In a harvester head, a cutting arm and a delimbing knife turn on one upright 35 mm pin, one hub above the other. The pin is held at both ends. We need a support for it between the hubs, 120 a year.

Take the pin's axis as zero, x backward and y toward the head's middle. The hubs are 60 mm across, and 18 mm is free between their bush flanges. Two upright frame plates run past this height. One fills x 5 to 15 and starts at y 58, going inward. The other fills x 50 to 145 and y 24 to 36. Both are steel and may be welded to.

The ends of two cylinder pins, the arm's from below and the knife's from above, reach 5.5 mm into the gap. With the head open they stand at x 78, y -35 and at x 59, y -46, and they swing round the axis by the outer side to the front. The arm's cylinder can still draw in by 0.7 mm there, which takes its pin back to x 78.2, y -33.3. With its circlip, the arm's pin reaches 19.3 mm from its own centre and the knife's 16.4 mm.

When both cylinders stall, the pin pushes forward on the support with up to 80 kN. It works outdoors among sawdust and snow.

The support has to carry 80 kN from the pin into two plates that stand at right angles, in an 18 mm gap. A flat 15 mm plate of S355 does it and leaves 3 mm for running clearance and shims. Pressure in the hole is 80,000 / (35 x 15) = 152 MPa.

It is laser-cut in one outline. A slot open at the rear straddles the 12 mm upright, so the shelf can be welded along both its faces. A notched corner meets the edge and the rear face of the other plate. Both joints have 0.15 mm of fit-up gap.

The outer corners by the pin are rounded at 30 mm and leave about 13 mm of metal round the finished hole at the least. With the shelf's rear outer corner at y 2, the sloping outer edge would clear the circlip of the arm's cylinder pin by only 0.7 mm with the head open, and when the cylinder draws in fully the circlip's lugs would strike the edge by 0.4 mm. The corner therefore stands at y 8, which gives 2.8 mm of clearance there and still leaves 13 mm round the finished hole. That gap is checked after welding and the edge ground back if need be. Welding moves the shelf, so its hole is bored in line with the pin's end supports afterwards. The laser cuts it at 32 mm, which leaves 1.5 mm all round to bore; cut at the finished 35 mm, it would leave nothing.

The part in build123d (millimetres):

```python
"""Pin shelf.

The axes run as in the brief, but the origin is the head's: the pin's axis stands at x -5, y -228. The underside is z = 0.
"""

import math
from build123d import *

NEAR = -1
GAP = 0.15  # fit-up of a welded joint
LOWER_PIVOT = (-5, 228)
WEB_T = 10
PLATE_T = 12
DECK_T = 15
THROAT_PLATE = (-170, -62)
KNIFE_POST, KNIFE_POST_Y = (45, 140), -192  # x from, to
PIN_SHELF = [(140, -184), (140, -220), (-20, -264, 30), (-44, -222, 30), (-8, THROAT_PLATE[0] - GAP)]  # the second corner keeps the outer edge off the arm's cylinder pin
KNIFE_PIN = 35
BORE_STOCK = 3  # off the laser-cut hole's diameter; it is bored to the pin's size after welding


def polar(radius, angle, about=(0, 0)):
    return about[0] + radius * math.cos(math.radians(angle)), about[1] + radius * math.sin(math.radians(angle))


def bearing(a, b):
    return math.degrees(math.atan2(b[1] - a[1], b[0] - a[0]))


def sided(point, side):
    return point[0], side * point[1], *point[2:]


def closed(bends):
    """A face from points and three-point arcs, joined by straight lines."""
    edges = []
    for this, following in zip(bends, [*bends[1:], bends[0]]):
        if len(this) == 3:
            edges.append(Edge.make_three_point_arc(*this))
        if math.dist(this[-1], following[0]) > 1e-6:
            edges.append(Edge.make_line(this[-1], following[0]))
    face = Face(Wire(edges))
    return face if face.normal_at().Z > 0 else Face(Wire([e.reversed() for e in reversed(edges)]))


def outline(corners):
    """A face through corners, each rounded by its radius."""
    bends = []
    for before, p, after in zip([corners[-1], *corners], corners, [*corners[1:], corners[0]]):
        if len(p) < 3:
            bends.append([p])
            continue
        way = bearing(before, p)
        turn = (bearing(p, after) - way + 180) % 360 - 180
        start = polar(-p[2] * math.tan(math.radians(abs(turn) / 2)), way, p)
        square = math.copysign(90, turn)
        centre = polar(p[2], way + square, start)
        bends.append([polar(p[2], way - square + turn * k / 2, centre) for k in range(3)])
    return closed(bends)


def holes(diameter, *places):
    """Cuts round holes in the sketch at hand."""
    with Locations(*[tuple(p[:2]) for p in places]):
        Circle(diameter / 2, mode=Mode.SUBTRACT)


with BuildPart() as shelf:
    with BuildSketch():
        add(outline([*PIN_SHELF, (WEB_T + GAP, THROAT_PLATE[0] - GAP), (WEB_T + GAP, THROAT_PLATE[0] + 50)]))
        with Locations((KNIFE_POST[0] - GAP, KNIFE_POST_Y + GAP)):
            Rectangle(KNIFE_POST[1], PLATE_T + 2 * GAP, align=(Align.MIN, Align.MAX), mode=Mode.SUBTRACT)
        holes(KNIFE_PIN - BORE_STOCK, sided(LOWER_PIVOT, NEAR))
    extrude(amount=DECK_T)

result = shelf.part
```
